A robot's wrist tilts in a fork. On one side a reducer carries it and fixes it sideways; this part is the pivot on the other side, and a drive shaft runs through it. Distances are from the wrist centre along the tilt axis.

- Fork cheek: from 47.5 to 56 mm, bore 74 H7, outer face flat out to 110 mm diameter.
- Wrist body: a 50 x 65 x 7 ball bearing at 29 to 36, only lightly pressed in, so it can creep outward unless you hold it, then a 55 x 72 x 8 lip seal at 37 to 45. Both go in through the cheek before this part.
- Drive shaft: two 12 x 28 x 8 bearings at 29 to 37 and 54 to 62, and a 12 x 24 x 7 lip seal between them.
- Keep within 28 and 70 mm.

Radial load at the large bearing is 3 kN at most. The tilt runs at 400°/s, in grease. We need 400 a year.

Three things have to share one axis: the cheek's bore, the wrist's bearing and the drive shaft's bearings. So I turn the part from C45 and cut the 49.985 mm journal, the 73.97 mm pilot and the inner shaft bearing's seat in one chucking. The outer seat follows in soft jaws.

The reducer already fixes the wrist sideways, so the large bearing must float. A 53 mm shoulder stands at 36.5, 0.5 mm behind it, and keeps it in its seat. From there a 30° cone leads the seal's lip up onto a 55 mm track. At 400°/s the lip runs at only 0.19 m/s, so a ground track needn't be hardened.

Strength isn't the issue: 3 kN on a 15 mm lever at the 55/24 mm section gives 3 MPa. A 96 mm flange, 6 thick, lies on the cheek with six M4 on an 86 circle. Between the 28.01 mm bearing seats the bore narrows to 24 for the shaft's seal. The part is blackened against rust.

The part in FreeCAD (millimetres):

```python
"""Wrist trunnion."""

import math
import FreeCAD as App
import Part
from FreeCAD import Vector


def ring(pcd, angles, z=0):
    return [Vector(pcd / 2 * math.cos(math.radians(a)), pcd / 2 * math.sin(math.radians(a)), z) for a in angles]


def spaced(n, first=0):
    return [first + k * 360 / n for k in range(n)]


FORK_GAP = 47.5
CHEEK_FLOOR = 56
FIT = 0.03
SEAT_FIT = 0.01
LEAD = 0.5  # lead-in chamfers
INNER_BEARING = 29
OUTER_BEARING = 54
BEARING_6001 = (12, 28, 8)
BEARING_6810 = (50, 65, 7)
J5_SEAL = (55, 72, 8)
SHAFT_SEAL = (12, 24, 7)
TRUNNION_PILOT, TRUNNION_FLANGE, TRUNNION_PCD = 74, 96, 86  # the J5 (tilt) seal and bearing go in through the cheek's bore, before the pilot fills it
J5_SHOULDER_D, J5_FLOAT = 53, 0.5  # the trunnion's shoulder stands this far behind the J5 bearing, and keeps it in its seat
FLANGE_T = 6

CLEAR = {3: 3.4, 4: 4.5, 5: 5.5, 6: 6.6, 8: 9, 10: 11, 12: 13.5, 16: 17, 20: 22}

TRUNNION_END = CHEEK_FLOOR + FLANGE_T
SEAT_R = (BEARING_6001[1] + SEAT_FIT) / 2
SEAL_R = SHAFT_SEAL[1] / 2
BEARING_SEATS = [(SEAT_R, INNER_BEARING + 8), (SEAL_R + LEAD, INNER_BEARING + 8), (SEAL_R, INNER_BEARING + 9), (SEAL_R, OUTER_BEARING), (SEAT_R, OUTER_BEARING),
                 (SEAT_R, TRUNNION_END - LEAD), (SEAT_R + LEAD, TRUNNION_END)]
SEAT_MOUTH = [(SEAT_R + LEAD, INNER_BEARING), (SEAT_R, INNER_BEARING + LEAD)]
JOURNAL_R = (BEARING_6810[0] - FIT / 2) / 2
TRUNNION_R = (TRUNNION_PILOT - FIT) / 2
J5_SHOULDER, TRACK_R = INNER_BEARING + BEARING_6810[2] + J5_FLOAT, J5_SEAL[0] / 2
TRACK_START = J5_SHOULDER + (TRACK_R - J5_SHOULDER_D / 2) / math.tan(math.radians(30))  # a cone leads the seal's lip onto its track

outside = [(JOURNAL_R - LEAD, INNER_BEARING), (JOURNAL_R, INNER_BEARING + 1), (JOURNAL_R, J5_SHOULDER), (J5_SHOULDER_D / 2, J5_SHOULDER),
           (TRACK_R, TRACK_START), (TRACK_R, FORK_GAP), (TRUNNION_R - LEAD, FORK_GAP), (TRUNNION_R, FORK_GAP + LEAD),
           (TRUNNION_R, CHEEK_FLOOR), (TRUNNION_FLANGE / 2, CHEEK_FLOOR), (TRUNNION_FLANGE / 2, TRUNNION_END)]
inside = SEAT_MOUTH + BEARING_SEATS

points = [Vector(0, r, z) for r, z in outside + inside[::-1]]
profile = Part.Face(Part.makePolygon(points + points[:1]))
part = profile.revolve(Vector(0, 0, 0), Vector(0, 0, 1), 360)

# screw holes
depth = FLANGE_T + 1
holes = [Part.makeCylinder(CLEAR[4] / 2, depth, p) for p in ring(TRUNNION_PCD, spaced(6), TRUNNION_END - depth)]

result = part.cut(holes)
Part.show(result)
```
